This flap is the lower half of a front skirt segment on a pool cleaner. It hangs from an upper flap and rides on a roller. Positions are from its hinge axis, with the floor 23.6 mm below.
- Hinge pin 5.4 mm, bare over 26.2 mm. Beyond that, the upper flap's tails, 2.2 mm thick, run 9 mm down from the axis and lean 23° forward. They lie behind this flap and stop its drop at 8°.
- Roller axle 6 mm, 37 mm in front and 10.1 mm below. It is bare for 21 mm between two drums, each 27 mm across and reaching 26.1 mm from the middle.
- Segments repeat every 53 mm.
- Swings up 82° over obstacles, and takes 24 N at the roller.
- Closes the gap to the floor as far as it can without scraping the liner.
- Roller and hinge go together by hand, without loose parts.
- Chlorinated water; 160,000 a year.

Both joints should snap, so the material must be springy: acetal. Every section of the flap runs straight along the hinge. The mould can therefore open that way and form both sets of jaws without side cores. Draft of 0.6° runs from the middle to both ends, so the sizes below are those in the middle. At its ends the plate is 2.15 mm thick and 1.9 mm above the floor, and the jaws' bite falls to 0.08 mm at the hinge and 0.14 mm at the roller.

The knuckle is 25.6 mm wide and has one long jaw, which springs over the hinge pin. The roller's seat is 6.3 mm across. In both throats one jaw bites 0.35 mm past the pin.

A curved plate, 2.7 mm thick and 52.2 mm wide, falls from the knuckle to 1.65 mm above the floor, close behind the drums. In the middle, a tongue 20.2 mm wide passes between the drums with 0.4 mm on each side. It curls round the axle 1.2 mm above the floor, so the drums touch the liner and the flap doesn't. An upright and a 2 mm web tie the roller's seat to the tongue, against the 24 N.

The part in FreeCAD (millimetres):

```python
"""Front flap. About the knee, its hinge on the upper flap, as it hangs (HINGE is the upper flap's own, from the wheel axis); the tongue between the drums carries the roller, and curls round its axle clear of the floor."""

import FreeCAD as App
import Part
from FreeCAD import Vector
from math import acos, atan2, cos, degrees, hypot, radians, sin, tan

DRAFT = 0.6  # degrees, from the middle to both ends, on all but the web
TYRE_R = 105
AXLE_Z = TYRE_R
FLAP_X = 26.1
HINGE = (-22, -51)
FLAP_L, FLAP_HANG, FLAP_T = 33, 23, 2.4
KNEE = (HINGE[0] - FLAP_L * sin(radians(FLAP_HANG)), HINGE[1] - FLAP_L * cos(radians(FLAP_HANG)))
KNEE_PIN = 5.4
ROLLER_PIN = 6
ROLLER_R, DRUM_IN, ROLLER_MOUTH = 13.5, 10.5, 165
ROLLER = (-37, ROLLER_R - AXLE_Z - KNEE[1])  # from the knee
X_AXIS = Vector(1, 0, 0)


def polar(r, angle, about=(0, 0)):
    return (about[0] + r * cos(radians(angle)), about[1] + r * sin(radians(angle)))


def polygon(points):
    return Part.Face(Part.makePolygon([*points, points[0]]))


def block(corners, half, draft=DRAFT):
    """A prism on corners (y, z), from -half to half in x; a positive draft narrows it toward both ends."""
    area = sum(a[0] * b[1] - b[0] * a[1] for a, b in zip(corners, [*corners[1:], corners[0]]))
    middle = [Vector(0, y, z) for y, z in (corners if area > 0 else corners[::-1])]
    inward = []
    for a, b in zip(middle, middle[1:] + middle[:1]):
        n = X_AXIS.cross(b - a)
        inward.append(n * (1 / n.Length))
    d = half * tan(radians(draft))
    inset = [p + (m + n) * (d / (1 + m.dot(n))) for p, m, n in zip(middle, inward[-1:] + inward[:-1], inward)]
    left = [p - X_AXIS * half for p in inset]
    right = [p + X_AXIS * half for p in inset]
    faces = [polygon(left[::-1]), polygon(right)]
    for low, high in ((left, middle), (middle, right)):
        for i in range(len(middle)):
            faces.append(polygon([low[i - 1], low[i], high[i], high[i - 1]]))
    return Part.makeSolid(Part.Shell(faces))


def ring(r0, r1, half, at=(0, 0), start=0, sweep=360, draft=DRAFT):
    """A disc (r0 = 0) or ring about an axis along x, or a sector of it, drafted toward both ends."""
    d = half * tan(radians(draft))
    inner = r0 + d if r0 else 0
    points = [(-half, inner), (-half, r1 - d), (0, r1), (half, r1 - d), (half, inner)]
    if r0:
        points.append((0, r0))
    solid = polygon([Vector(x, r, 0) for x, r in points]).revolve(Vector(0, 0, 0), X_AXIS, sweep)
    return solid.rotated(Vector(0, 0, 0), X_AXIS, start).translated(Vector(0, *at))


def bow(a, mid, b, thick, half):
    """A curved strip with round ends, on the arc a, mid, b."""
    centre = Part.Circle(Vector(0, *a), Vector(0, *mid), Vector(0, *b)).Center
    about = (centre.y, centre.z)
    if (mid[0] - a[0]) * (b[1] - mid[1]) - (mid[1] - a[1]) * (b[0] - mid[0]) < 0:
        a, b = b, a
    start, end = (degrees(atan2(p[1] - about[1], p[0] - about[0])) for p in (a, b))
    r = hypot(a[0] - about[0], a[1] - about[1])
    strip = ring(r - thick / 2, r + thick / 2, half, about, start, (end - start) % 360)
    ends = [ring(0, thick / 2, half, a, start + 180, 180), ring(0, thick / 2, half, b, end, 180)]
    return strip.multiFuse(ends).removeSplitter()


def jaws(pin, mouth, half, at=(0, 0), side=1, play=0.15, bite=0.35):
    """The room for a pin that snaps in from the direction mouth: its seat, a throat that one jaw narrows, and a lead-in."""
    r, neck = pin / 2, pin / 2 - bite
    lip = (r + play) * sin(acos(neck / (r + play))) + 0.4
    way = block([(0, -side * r), (lip, -side * r), (lip + 5, -side * (r + 1.2)), (lip + 5, side * (neck + 1.5)), (lip, side * neck), (0, side * neck)], half, -DRAFT)
    seat = ring(0, r + play, half, draft=-DRAFT)
    return seat.fuse(way.rotated(Vector(0, 0, 0), X_AXIS, mouth)).translated(Vector(0, *at))


KNUCKLE_X = 12.8
KNUCKLE_R = 4.3
ROLLER_BOSS = 4.7
SOLE = -AXLE_Z - KNEE[1]  # the floor, from the knee


def knuckle():
    """Its long upper jaw springs over the pin."""
    body = ring(0, KNUCKLE_R, KNUCKLE_X).fuse(bow((-2.6, -2.2), (-4, -3.8), (-5.2, -5.4), FLAP_T, KNUCKLE_X))
    return body.cut(jaws(KNEE_PIN, -FLAP_HANG, KNUCKLE_X)).removeSplitter()


def strut(a, b, thick, half):
    """A straight strip from a to b."""
    length = hypot(b[0] - a[0], b[1] - a[1])
    u, v = -(b[1] - a[1]) / length * thick / 2, (b[0] - a[0]) / length * thick / 2
    return block([(a[0] - u, a[1] - v), (b[0] - u, b[1] - v), (b[0] + u, b[1] + v), (a[0] + u, a[1] + v)], half)


heel, curl = (-25.6, SOLE + 3), [polar(ROLLER_R - FLAP_T, a, ROLLER) for a in (275, 235, 197)]
tongue_x = DRUM_IN - 0.4
y0, y1 = ROLLER[0] - 1.2, ROLLER[0] + 1.2
post = block([(y0, curl[0][1]), (y1, curl[0][1]), (y1, ROLLER[1]), (y0, ROLLER[1])], tongue_x)
tongue = bow(*curl, FLAP_T, tongue_x).multiFuse([
    strut(curl[0], heel, FLAP_T - 0.1, tongue_x),
    post,
    ring(0, ROLLER_BOSS, tongue_x, ROLLER),
])
tongue = tongue.cut(jaws(ROLLER_PIN, ROLLER_MOUTH, tongue_x, ROLLER, -1)).removeSplitter()

web = [polar(ROLLER_BOSS - 0.5, 235, ROLLER), curl[2], curl[1], curl[0], polar(ROLLER_BOSS - 0.5, 275, ROLLER)]
web = polygon([Vector(-1, y, z) for y, z in web]).extrude(Vector(2, 0, 0))

flap = bow((-3.6, -3.4), (-12.5, -15), heel, FLAP_T + 0.3, FLAP_X)
flap = flap.fuse(knuckle()).removeSplitter()
flap = flap.fuse(tongue).removeSplitter()
flap = flap.fuse(web).removeSplitter()

result = flap
Part.show(result)
```
